A sprung wheel drive slides up and down on two profile rails; this piece holds the rails true on a rough welded beam. Measured from the axle, up and along the vehicle: the rails are 23 wide and 180 long, centred 7 up and ±86 along, each with three M6 screws at 60 pitch, which enter 7 mm. Their carriages are 48 wide, sit 85 apart on each rail, and push or pull with up to 15 kN each.

The beam has M10 threads at -65, 7 and 79 up, ±122 along. A round reducer of 115 passes through on the axle and moves 9 up and 1.5 down. There is room from 85 below to 102 above, and 160 to either side. The yearly need is 160.

Both rails must lie in one plane, and the beam can't offer that, so one small plate carries both and is machined by itself. It is S355, 12 mm thick, 180 x 276 mm. The laser cuts the outline and window; then both rail seats are milled in one setting, which makes them coplanar. The seats are 30 wide and 1 deep, so 11 mm is left for the M6 threads.

The window is 136 high and 126 wide. At full rise the reducer clears its top by 68 - 57.5 - 9 = 1.5 mm, and its sides by 5.5.

Six M10 screws in 11 mm holes let the plate be aligned before it is tightened. Pulled straight onto the rough beam, it would bend and take the rails out of plane. So it is bedded on the beam in steel-filled epoxy with the screws finger-tight, and they are tightened only when that has set. The carriages' couple is 2 x 15 x 85 = 2.55 kN m. If the plate tilts about its upper edge, each lower screw takes about 6 kN. But the rails pull 36 mm inside the screws, and the plate can pry on its outer edge, 16 mm beyond them, which raises this to as much as 6 x 52 / 16 = 19.5 kN. The screws must therefore be of class 8.8 at least and fully tightened, to about 28 kN each; then the joint holds. The screw heads, 16 across, stay 4 mm clear of the carriages.

CAD program (CadQuery, mm):

```python
"""Rail base. From the axle, X is up and Y runs along the vehicle; Z runs outward from the beam's face."""

import cadquery as cq

WINDOW_R = 15
RAIL_SEAT, RAIL_SEAT_W, RAIL_Y, RAIL_UP, RAIL_L, RAIL_PITCH = 1, 30, 86, 7, 180, 60
BASE_T, BASE_Y, BASE_WINDOW, BASE_SCREW_Y = 12, 138, (136, 126), 122
BASE_SCREWS = [(RAIL_UP + k * (RAIL_L / 2 - 18), s * BASE_SCREW_Y) for s in (1, -1) for k in (-1, 0, 1)]
RAIL_HOLES = [(RAIL_UP + k * RAIL_PITCH, s * RAIL_Y) for s in (1, -1) for k in (-1, 0, 1)]

CLEAR = {3: 3.4, 4: 4.5, 5: 5.5, 6: 6.6, 8: 9, 10: 11}

window = cq.Workplane("XY").rect(*BASE_WINDOW).extrude(BASE_T).edges("|Z").fillet(2 * WINDOW_R)

seats = (
    cq.Workplane("XY", origin=(0, 0, BASE_T))
    .pushPoints([(RAIL_UP, RAIL_Y), (RAIL_UP, -RAIL_Y)])
    .rect(RAIL_L, RAIL_SEAT_W)
    .extrude(-RAIL_SEAT)
)

base = (
    cq.Workplane("XY")
    .center(RAIL_UP, 0)
    .rect(RAIL_L, 2 * BASE_Y)
    .extrude(BASE_T)
    .edges("|Z")
    .fillet(8)
    .cut(window)
    .cut(seats)
)

screw_holes = cq.Workplane("XY").pushPoints(BASE_SCREWS).circle(CLEAR[10] / 2).extrude(BASE_T)
rail_holes = cq.Workplane("XY").pushPoints(RAIL_HOLES).circle(6 / 2).extrude(BASE_T)

result = base.cut(screw_holes).cut(rail_holes)
```
